- Closes the lower end of a stand's post and carries a levelling foot.
- Above: the post, 40 mm square, with M5 threads 14 mm deep at (±10, ±10) from its centre. Its middle is hollow, with room for an 8 mm stud.
- Below: a bought foot with an M8 stud 30 mm long, on the post's centreline. Its lock nut, 13 mm across flats and 4 mm high, tightens against this part's underside.
- The foot is set with the machine standing, so a flat spanner must be able to swing round the nut.
- Nothing may stand out past the post's sides.
- Load: 170 N upwards from the foot.
- Quantity: four a year, used indoors.

The spanner settles this part. The M5 screws sit only 14.1 mm from the centre, and raised heads there would stop a spanner on the nut. I sink them into the underside. Their countersinks reach in to 8.5 mm from the centre, while the nut's corners reach out to 7.5 mm, so the nut still bears on flat metal.

The plate is 8 mm aluminium. That gives the M8 thread a length of one diameter, plenty for 170 N, and it leaves depth for the countersinks. An M5 x 20 screw then reaches 12 mm into the post, inside its 14 mm of thread.

The outline is the post's own 40 mm square with 2 mm corners. It is laser-cut; the holes are then drilled, countersunk and tapped. The stud's end passes through into the hollow of the post.

CAD program (FreeCAD, mm):

```python
"""Foot plate. Its screws are sunk, so that a spanner reaches the foot's lock nut."""

import FreeCAD as App
import Part
from FreeCAD import Vector

CLEAR = {3: 3.4, 4: 4.5, 5: 5.5, 6: 6.6}
SUNK_HEAD = {5: (11.2, 3)}  # ISO 10642: head, key
CELL = 20
BAR = 2 * CELL
FOOT_PLATE = 8
CORES = [(x * CELL / 2, y * CELL / 2) for x in (-1, 1) for y in (-1, 1)]

plate = Part.makeBox(BAR, BAR, FOOT_PLATE, Vector(-BAR / 2, -BAR / 2, 0))
plate = plate.makeFillet(2, [e for e in plate.Edges if e.BoundBox.ZLength > FOOT_PLATE / 2])
plate = plate.cut(Part.makeCylinder(4, FOOT_PLATE))  # M8

hole_radius = CLEAR[5] / 2
head_radius = SUNK_HEAD[5][0] / 2
for x, y in CORES:
    plate = plate.cut(Part.makeCylinder(hole_radius, FOOT_PLATE, Vector(x, y, 0)))
    # 90 degree countersink, open at the bottom
    plate = plate.cut(Part.makeCone(head_radius, hole_radius, head_radius - hole_radius, Vector(x, y, 0)))

result = plate
Part.show(result)
```
